- Grips round steel blanks, 125 mm in diameter, 45 mm high and 4.3 kg, often oily, in a robot's parallel gripper. Two fingers sit on each jaw, one on either side of its block.
- Datum: the gripper's axis and the top of its jaw, with the jaws shut; x outward, z toward the blank.
- Jaw block: x = 14 to 54, 24 mm wide, 18 mm high, with M5 cross threads at x = 31 and 49, z = 9.
- Each jaw opens by 13 mm.
- The blank lies beyond the block, above z = 18; the robot takes it with its near face at z = 42.
- Grip: 900 N for both jaws together, so 225 N a finger.
- Marks on the raw blank are allowed.
- Coolant and chips. 240 a year; fingers are spare parts.

A smooth finger on an oily blank holds by little more than a tenth of its force, so this one bites. Ten V-shaped notches at 3 mm pitch, 1.4 mm deep, leave pointed teeth on the gripping face.

That face lies at x = 54. Its inner edge, 12 mm off the middle, meets a blank of 62.5 mm radius at x = 61.3. The blank is thus held 7.3 mm into the 13 mm stroke, with 5.7 mm left to open round it.

The finger is an L cut from 5 mm plate. Its foot lies along the jaw block with two 5.5 mm holes, and its upright is 12 mm wide and reaches z = 68. With all 225 N at the tip, the stress just above the 4.5 mm inner fillet is 225 x 47.5 / (5 x 12² / 6) = 89 MPa, low for hardened C45. The tip is bevelled on its outer side.

Laser cutting makes the outline and all teeth at once. Hardening to 48 HRC keeps the points sharp, and zinc flake on blasted steel keeps off rust. Pickling or electroplating could charge steel this hard with hydrogen, and a finger might then crack at a notch and drop the blank.

The model, in CadQuery:

```python
"""Finger, drawn flat: y here is the brief's z, and z runs through the plate's thickness."""

import cadquery as cq

CLEAR = {3: 3.4, 4: 4.5, 5: 5.5, 6: 6.6, 8: 9, 10: 11, 12: 13.5, 16: 17.5}
TOOTH_PITCH, TOOTH_DEPTH, TEETH = 3, 1.4, 10  # pointed, so that the fingers bite into the blank
JAW_BLOCK = (40, 24, 18)
JAW_BLOCK_X = 14
FINGER_T, FINGER_W, FINGER_H, FINGER_SCREWS = 5, 12, 68, [(31, 9), (49, 9)]

heel, tip = JAW_BLOCK_X + JAW_BLOCK[0], FINGER_H
finger = (
    cq.Workplane("XY")
    .polyline([(heel - 30, 2), (heel + FINGER_W, 2), (heel + FINGER_W, tip - 8), (heel + FINGER_W - 5, tip), (heel, tip), (heel, 16), (heel - 30, 16)])
    .close()
    .extrude(FINGER_T)
    .edges(cq.selectors.NearestToPointSelector((heel + FINGER_W, 2, FINGER_T / 2)))
    .fillet(8)
    .edges(cq.selectors.NearestToPointSelector((heel, 16, FINGER_T / 2)))
    .fillet(4.5)
)
teeth = (
    cq.Workplane("XY")
    .pushPoints([(heel, tip - (k + 0.6) * TOOTH_PITCH) for k in range(TEETH)])
    .polygon(4, 2 * TOOTH_DEPTH)
    .extrude(FINGER_T)
)
finger = (
    finger.cut(teeth)
    .faces(">Z")
    .workplane(origin=(0, 0, FINGER_T))
    .pushPoints(FINGER_SCREWS)
    .hole(CLEAR[5])
)

result = finger
```
